Requirements for the last joint of a robot finger, which touches the object:
- Datum: the hinge pin, 3 mm, with x along the fingertip and +y toward the object. The fingertip turns on the pin.
- The link before it ends in a fork with an 8 mm slot, 14.5 mm deep behind the pin. The fork's end has a radius of 9.7 mm and is 18 wide.
- A rod curls the fingertip by a 2.5 mm pin at a radius of 6 mm, 24 degrees from x toward +y. The rod runs beside the slot, from 4.2 to 5.7 mm off the middle.
- Measured from straight, it curls from 44 to 109 degrees toward the object.
- It should reach at least 45 mm past the pin, and be no wider than the link.
- Load: up to 25 N at the end.

The fingertip's weight counts against the arm's payload. Fifteen a year are needed.

The curl decides the shape. A shoulder cut square to the fingertip would meet the fork's cheeks at 90 degrees. It is therefore slanted by 25 degrees, which moves that limit to 115, past the 109 needed. The shoulder lies 10.1 mm from the pin and clears the fork's round end by 0.4 mm at every angle.

What remains behind it is a tongue 7.6 mm thick, with 0.2 mm of play on each side in the slot. The hinge hole is reamed to 3.04 so that it turns freely, and the rod's hole to 2.48 so that its pin is pressed in. The load of 25 N at 54 mm puts at least 1,350 / 6 = 225 N on that pin. Between the holes 3.2 mm of metal is left.

The body is milled from 6061, 18 mm square with a round end, and reaches 54 mm. A pocket in the back, 32 x 13.6 and 11 deep, saves about 13 g and leaves 7 mm behind the gripping face. Edges are chamfered by 1 mm, and a fine groove runs across it at 17 mm.

The model, in OpenSCAD:

```openscad
// Fingertip.

$fn = 96;

SEAM = 0.6;
LINK_W = 18;
SLOT_W = 8;
TIP_L = 54;
TIP_R = 9;
TIP_BASE = 10.1;
TIP_BASE_SLANT = 25;
TIP_SEAM = 17;
TIP_EDGE = 1;
SIDE_PLAY = 0.2;
FINGER_PIN = 2.5;
ROD_ON_TIP = [6, 24];  // radius, angle
PIN_PRESS = 0.02;
LEAD_IN = 0.3;
TONGUE = SLOT_W / 2 - SIDE_PLAY;  // half the width of what runs in a link's slots
TIP_HOLE = 3.04;
TIP_POCKET = [32, 13.6, 11];
TIP_POCKET_X = 30;
TIP_POCKET_R = 2.7;
eps = 0.01;

function polar(radius, angle) = radius * [cos(angle), sin(angle)];

module outline(inset = 0) {
    hull()
        for (x = [0, TIP_L - TIP_R])
            translate([x, 0]) circle(TIP_R - inset);
}

// The outline beyond the slanted base
module pad_outline(inset = 0) {
    intersection() {
        outline(inset);
        rotate(-TIP_BASE_SLANT)
            translate([TIP_BASE + inset, -TIP_L]) square(2 * TIP_L);
    }
}

module body() {
    linear_extrude(2 * TONGUE, center = true) outline();
    hull() {
        linear_extrude(LINK_W - 2 * TIP_EDGE, center = true) pad_outline();
        linear_extrude(LINK_W, center = true) pad_outline(TIP_EDGE);
    }
}

// The seam on both sides and in front
module seam() {
    for (s = [-1, 1])
        translate([TIP_SEAM, 0, s * LINK_W / 2])
            rotate([90, 0, 0])
                linear_extrude(2 * LINK_W, center = true) circle(d = SEAM, $fn = 4);
    translate([TIP_SEAM, TIP_R, 0])
        linear_extrude(2 * LINK_W, center = true) circle(d = SEAM, $fn = 4);
}

// Pocket in the back
module pocket() {
    translate([TIP_POCKET_X, TIP_POCKET[2] - TIP_R, 0])
        rotate([90, 0, 0])
            linear_extrude(TIP_POCKET[2] + eps)
                offset(r = TIP_POCKET_R)
                    square([TIP_POCKET[0] - 2 * TIP_POCKET_R, TIP_POCKET[1] - 2 * TIP_POCKET_R], center = true);
}

// Reamed hole for the rod's pin, with a lead-in on top
module rod_hole() {
    d = FINGER_PIN - PIN_PRESS;
    sink = FINGER_PIN + 2 * LEAD_IN;
    deep = (sink - d) / 2;
    translate(polar(ROD_ON_TIP[0], ROD_ON_TIP[1])) {
        cylinder(h = 2 * TONGUE + 2 * eps, d = d, center = true);
        translate([0, 0, TONGUE - deep])
            cylinder(h = deep + eps, d1 = d, d2 = sink + 2 * eps);
    }
}

difference() {
    body();
    seam();
    pocket();
    cylinder(h = 2 * TONGUE + 2 * eps, d = TIP_HOLE, center = true);
    rod_hole();
}
```
